In the foreleg of a wooden walking horse, this link joins a swinging link and a drive rod, which share a 3.98 mm pin at the datum, to a lever at (25, -24) and the lower leg at (41, 0), both on 3 mm pins, seen from outside. Measured outward from the body plate, the swinging link starts at 8.4 mm and the lever and lower leg at 12.6; the thick pin's inner end lies at 1.7 and carries a screw head 0.6 mm thick, while the 3 mm pins are 14 mm long under heads at 16.3 and have screw heads 4 mm across. Each pin carries up to 10 N at 40 cycles a minute, all three must be held square by this link, no loose washers are allowed, and 600 are needed a year.

This link is the innermost on all three pins, so it has to keep them square. It is 6 mm thick, routed in beech, with its back 1.7 mm from the body plate. The thick pin ends flush there, and its screw head still clears the plate by 1.1 mm.

Two bosses, 4.8 mm high and 7.5 across, reach to the lever and the lower leg. They hold the 3 mm pins over about 10 mm of wood and leave 0.1 mm of play. The thick pin has a 0.6 mm pad toward the swinging link.

The pins slip into holes of 4.0 and 3.02 mm. Recesses 0.6 mm deep in the back let the small screws seat on the ends of the 14 mm pins.

Two bowed bars, 7 mm wide, join the 10 mm eyes, and a tongue 10.5 mm wide fills part of the bend. Spacers on one face make the piece handed.

The model, in CadQuery:

```python
"""Far fore arch. The thick pin's axis is the origin; z points outward from the link's back, which lies 1.7 mm from the body plate."""

import math
import cadquery as cq

EDGE_R = 1
LINK_T, LINK_W, EYE_D, BLEND_R, LAYER = 3.5, 7, 10, 1.6, 4.2
DISC_T = 6  # discs and arches, the first layer, are thicker to seat the long pins
PAD_D, BOSS_D = 6.8, 7.5  # the links carry their own spacers: a pad toward the next layer, a boss across an empty one
PIN_D = 3
STOUT_D = 4
FLOAT, HEAD_FLOAT = 0.1, 0.2  # at each spacer and under the head
LEAD_IN = 0.3
SNUG = 0.02
KEEPER_HEAD = (4, 0.5)
SINK_PLAY = 0.2
TONGUE_W = 10.5

PINS = [(0, 0), (25, 24), (41, 0)]
BOWS = (8.5, 5)
TONGUE = [(8, 14), (24, 9.5)]

PAD = LAYER - LINK_T - FLOAT
BOSS = 2 * LAYER - LINK_T - FLOAT
# From under a pin's head to the back of the innermost piece.
GRIP = DISC_T + 2 * LAYER + HEAD_FLOAT
# The thin pins come in whole millimetres, and the screw's head is sunk by the rest.
SINK = GRIP % 1


def bar(a, b, bow):
    """A curved bar from pin to pin, bowed to the left of its way."""
    a, b = cq.Vector(*a), cq.Vector(*b)
    chord = b - a
    left = cq.Vector(-chord.y, chord.x, 0).normalized()
    radius = chord.Length**2 / (8 * bow) + bow / 2
    crown = (a + b) * 0.5 + left * bow
    centre = crown - left * radius
    outer, inner = [
        [centre + (p - centre) * (r / radius) for p in (a, crown, b)]
        for r in (radius + LINK_W / 2, radius - LINK_W / 2)
    ]
    return (
        cq.Workplane("XY")
        .moveTo(outer[0].x, outer[0].y)
        .threePointArc(outer[1].toTuple()[:2], outer[2].toTuple()[:2])
        .lineTo(inner[2].x, inner[2].y)
        .threePointArc(inner[1].toTuple()[:2], inner[0].toTuple()[:2])
        .close()
        .extrude(DISC_T)
    )


# Bars from pin to pin, with an eye at each.
(x0, y0), (x1, y1) = TONGUE
tongue = (
    cq.Workplane("XY")
    .center((x0 + x1) / 2, (y0 + y1) / 2)
    .slot2D(
        math.hypot(x1 - x0, y1 - y0) + TONGUE_W,
        TONGUE_W,
        math.degrees(math.atan2(y1 - y0, x1 - x0)),
    )
    .extrude(DISC_T)
)
blank = (
    cq.Workplane("XY")
    .pushPoints(PINS)
    .circle(EYE_D / 2)
    .extrude(DISC_T)
    .union(bar(PINS[0], PINS[1], BOWS[0]))
    .union(bar(PINS[1], PINS[2], BOWS[1]))
    .union(tongue)
)

# An outline with its inside corners rounded, then rounded edges.
arch = (
    blank.faces("<Z")
    .wires()
    .toPending()
    .offset2D(BLEND_R)
    .offset2D(-BLEND_R)
    .extrude(DISC_T, combine=False)
    .faces("|Z")
    .edges()
    .fillet(EDGE_R)
)

# Pin holes with their spacers and lead-ins.
for pins, d, spacer_d, spacer in (
    (PINS[:1], STOUT_D, PAD_D, PAD),
    (PINS[1:], PIN_D + SNUG, BOSS_D, BOSS),
):
    arch = arch.union(
        cq.Workplane("XY", origin=(0, 0, DISC_T))
        .pushPoints(pins)
        .circle(spacer_d / 2)
        .extrude(spacer)
    )
    arch = (
        arch.copyWorkplane(cq.Workplane("XY", origin=(0, 0, DISC_T + spacer)))
        .pushPoints(pins)
        .cskHole(d, d + 2 * LEAD_IN, 90)
    )

arch = arch.cut(
    cq.Workplane("XY")
    .pushPoints(PINS[1:])
    .circle((KEEPER_HEAD[0] + SINK_PLAY) / 2)
    .extrude(SINK)
)

result = arch.mirror("XZ")
```
